Design the middle bone of a robot finger. Its two pivots are 18 mm apart. Put the datum at the lower one, Z up the finger, Y towards the palm.

At both pivots M2 step screws clamp your part on a 6.8 mm long spacer, and the neighbours' cheeks, 9.5 mm apart, turn outside. The lower joint bends 80° towards the palm and the upper one 70°. Both must stop dead straight. For that the neighbours have full-width ledges at Y 4.2, starting 8 mm below the lower pivot and 8 mm above the upper.

A 4 x 0.6 mm nylon strip runs up the palm side in front of the spacers, pulls with up to 67 N and mustn't rub on a cut edge. A loose pin, 1 x 9 mm, crosses at Y 3, Z 0.3.

Knocks reach 15 N sideways, 30 mm above the datum. 2,400 a year.

The strip needs a wall in front and the spacers need a cheek on each side, so the link is a short channel, folded from laser-cut 1.2 mm 5052. It is 6.8 mm wide inside, to fit the spacers, and 9.2 outside.

The web is flat for only 5.5 mm in the middle. Both its ends are flared by 45° over a mandrel, so the strip bends over rounds, and the open gaps beyond leave it room as the joints close.

The stops cost no extra piece. Each cheek runs on past both pivots as a heel, whose face at Y 4.2 meets the neighbour's ledge when the finger is straight. 

The pivot holes are 2.2 mm, plain clearance for M2, because nothing turns in them. The pin has 1.2 mm holes in a lug. The web's small window, 2.1 x 1.8 mm, keeps clear of the four bends around it.

The part in FreeCAD (millimetres):

```python
"""Middle link."""

import FreeCAD as App
import Part
from FreeCAD import Vector

THIN = 1.2
CORNER = 0.8
CLEAR = {2: 2.2, 3: 3.2}
SPACER_LENGTH = 6.8
NARROW = SPACER_LENGTH  # inside the inner link of a joint
CHEEK_FRONT = 3  # a cheek's edge from the pivot, on the web's side
FINGER_BACK = 2.7  # the same on this link's open side
WEB_IN = CHEEK_FRONT + THIN
WEB_OUT = WEB_IN + THIN
FLARE, FLARE_END = 45, 1.25  # the ends of the webs are bent away from the strip, so that it runs on their rounds
LEDGE_AT = 8
MIDDLE = 18
MIDDLE_WEB = (7, 12.5)
NARROW_WINDOW = (2.1, 1.8)  # in an inner link, where it must keep clear of four bends
HEEL_PAST, HEEL_FLAT, HEEL_TIP = 1.1, 2.4, 1.7  # past the start of the ledge; the length of its face and the width of its end
KEEPER_HOLE = 1.2
KEEPER_LUG = 3.6
MIDDLE_KEEPER = (3, 0.3)


def slot(length, width):
    """A flat slot along y. Its round ends are centred on the origin and on y = length."""
    r = width / 2
    a, b = Vector(r, 0, 0), Vector(r, length, 0)
    c, d = Vector(-r, length, 0), Vector(-r, 0, 0)
    curves = [
        Part.LineSegment(a, b),
        Part.Arc(b, Vector(0, length + r, 0), c),
        Part.LineSegment(c, d),
        Part.Arc(d, Vector(0, -r, 0), a),
    ]
    return Part.Face(Part.Wire([curve.toShape() for curve in curves]))


def bend(start, end, inward, angle=90):
    """A bend along the edge start-end on its outside. inward is the way through the metal."""
    section = Part.Face(Part.makePolygon([start, end, end + inward, start + inward, start]))
    return section.revolve(start + inward * 2, start - end, angle)


def flare(face, z, way, left, right, angle):
    """The bend and the flat end of the flare at the end z of a web whose strip side lies at y = face.
    way is 1 at an upper end and -1 at a lower one."""
    start, end = [Vector(x, face, z) for x in (left, right)[::way]]
    inward = Vector(0, THIN, 0)
    flat = Part.makeBox(right - left, THIN, FLARE_END, Vector(left, face, min(z, z + way * FLARE_END)))
    flat.rotate(start + inward * 2, start - end, angle)
    return [bend(start, end, inward, angle), flat]


def heel(way, pivot=0):
    """A heel at the upper (1) or lower (-1) end of an inner link.
    Its face meets the next link's ledge when the joint is bent back so far."""
    end = LEDGE_AT + HEEL_PAST
    corners = [(CHEEK_FRONT - 0.5, 0), (WEB_IN, end - HEEL_FLAT), (WEB_IN, end), (WEB_IN - HEEL_TIP, end), (0, 1.5)]
    points = [Vector(y, pivot + way * z, 0) for y, z in corners]
    return Part.Face(Part.makePolygon(points + points[:1])).extrude(Vector(0, 0, THIN))


def cheek(length, back, heels, lug):
    """A cheek with two round ends, the heels that stand out past its pivots, and a lug at a keeper.
    It lies flat, with its length along y."""
    body = slot(length, CHEEK_FRONT + back).extrude(Vector(0, 0, THIN))
    body.translate(Vector((CHEEK_FRONT - back) / 2, 0, 0))
    centre = Vector(lug[0], lug[1], 0)
    # turned so that the seam of the lug lies inside the cheek
    round_lug = Part.makeCylinder(KEEPER_LUG / 2, THIN, centre).rotated(centre, Vector(0, 0, 1), 180)
    body = body.multiFuse(heels + [round_lug]).removeSplitter()
    # all edges through the sheet, but for those where the round ends run into the straight sides
    corners = [
        e for e in body.Edges
        if e.BoundBox.ZLength > THIN / 2
        and all(abs(e.CenterOfMass.y - y) > 0.01 for y in (0, length))
    ]
    return body.makeFillet(CORNER, corners)


half = NARROW / 2 - THIN
low, high = MIDDLE_WEB
middle = (low + high) / 2

# web, its flares and its two bends
web = Part.makeBox(2 * half, THIN, high - low, Vector(-half, WEB_IN, low))
flares = flare(WEB_IN, low, -1, -half, half, FLARE) + flare(WEB_IN, high, 1, -half, half, FLARE)
right_bend = bend(Vector(half, WEB_OUT, low), Vector(half, WEB_OUT, high), Vector(0, -THIN, 0))
left_bend = right_bend.mirror(Vector(0, 0, 0), Vector(1, 0, 0))

# right and left cheek
side = cheek(MIDDLE, FINGER_BACK, [heel(-1), heel(1, MIDDLE)], MIDDLE_KEEPER)
upright = App.Rotation(Vector(1, 1, 1), 120)  # x to y, y to z, z to x
cheeks = [
    side.transformed(App.Placement(Vector(x, 0, 0), upright).toMatrix())
    for x in (NARROW / 2, -NARROW / 2 - THIN)
]

link = web.multiFuse(flares + [right_bend, left_bend] + cheeks).removeSplitter()

# pivot and keeper holes
across = NARROW + 4 * THIN
holes = [(0, 0, CLEAR[2]), (0, MIDDLE, CLEAR[2]), (*MIDDLE_KEEPER, KEEPER_HOLE)]
for y, z, diameter in holes:
    link = link.cut(Part.makeCylinder(diameter / 2, across, Vector(-across / 2, y, z), Vector(1, 0, 0)))

# the window in the middle of the web
window_length, window_width = NARROW_WINDOW
between = window_length - window_width
window = slot(between, window_width)
window.Placement = App.Placement(Vector(0, WEB_OUT, middle - between / 2), App.Rotation(Vector(1, 0, 0), 90))
link = link.cut(window.extrude(Vector(0, -THIN, 0)))

result = link.removeSplitter()
Part.show(result)
```
